A foam tread, 90 across, throws table tennis balls at up to 9,000 rpm. Design the hub inside it, 6,000 a year.

From the tread's middle plane, motor side positive:
- The tread is 18 wide, with a 37.5 bore. It is bonded on, and must neither slip nor creep sideways.
- A hexagonal adapter, 10 across flats, comes from the motor. Its shoulder lies at −6, and an M5 stud goes on from there.
- A loose disc, 50 across, is drawn by a nut against the hub's outer end, and should also grip the tread.
- The motor's fixed plate is at +11.5. Two screw heads stand on it, reaching down to +9.1 and out to 15.3 from the axis; the motor's boss reaches +9.5.
- Torque is 19 mN m, with a jolt at every ball.

The fixed screw heads and boss reach into the space where a solid hub would be. So the hub is a cup, open toward the motor and about 17 in inner radius, with a web at the outer end. It moulds in ABS with a simple core.

The outside is 38 for the 37.5 bore, which stretches the foam slightly. Six small ribs along it press into the foam and share the torque with the bond.

A flange 44 across stops the tread at +9. It ends at +10.5, 1 mm from the fixed plate. The other end lies at −8.5, half a millimetre short of the foam's face, so the loose disc squeezes the tread before it lands on the hub.

In the middle, a boss 6 high holds the hexagonal socket, 10.2 across flats. The 2.5 mm web rests on the adapter's shoulder, with a 5.1 hole for the stud.

The model, in CadQuery:

```python
"""Wheel hub."""

import math
import cadquery as cq

DRAFT = 0.6
WHEEL_W = 18
WHEEL_BORE = 38
HUB_FLANGE_D = 44
HUB_WEB = (-8.5, -6)
ARBOR_AF = 10


def tan(angle):
    return math.tan(math.radians(angle))


def peg(d, at, way, length, draft=0):
    """A round boss or core pin, d across where it starts; it narrows by its draft."""
    return cq.Solid.makeCone(d / 2, d / 2 - length * tan(draft), length, cq.Vector(*at), cq.Vector(*way))


def make_wheel_hub():
    r, face, (low, web) = WHEEL_BORE / 2, WHEEL_W / 2, HUB_WEB
    hub = (
        cq.Workplane("XZ")
        .polyline([
            (2.55, low), (r - 0.8, low), (r - 0.2, low + 0.6), (r, face),
            (HUB_FLANGE_D / 2, face), (HUB_FLANGE_D / 2, face + 1.5), (r - 1.8, face + 1.5),
            (r - 2.1, web), (7.6, web), (7.5, web + 6), (2.55, web + 6),
        ])
        .close()
        .revolve(360, (0, 0, 0), (0, 1, 0))
        .edges("%CIRCLE")
        .filter(lambda e: abs(e.radius() - (r - 2.1)) < 1e-3)
        .fillet(1)
    )
    socket = (
        cq.Workplane(cq.Plane(origin=(0, 0, web + 6), xDir=(1, 0, 0), normal=(0, 0, -1)))
        .polygon(6, (ARBOR_AF + 0.2) / math.cos(math.radians(30)))
        .extrude(6, taper=0.5)
    )
    rib = peg(2.2, (0, 0, face), (0, 0, -1), face - low - 2, DRAFT)
    ribs = cq.Workplane("XY").polarArray(r - 0.2, 0, 360, 6).eachpoint(lambda loc: rib.moved(loc))
    return hub.cut(socket).union(ribs)  # ribs that drive the foam


result = make_wheel_hub()
```
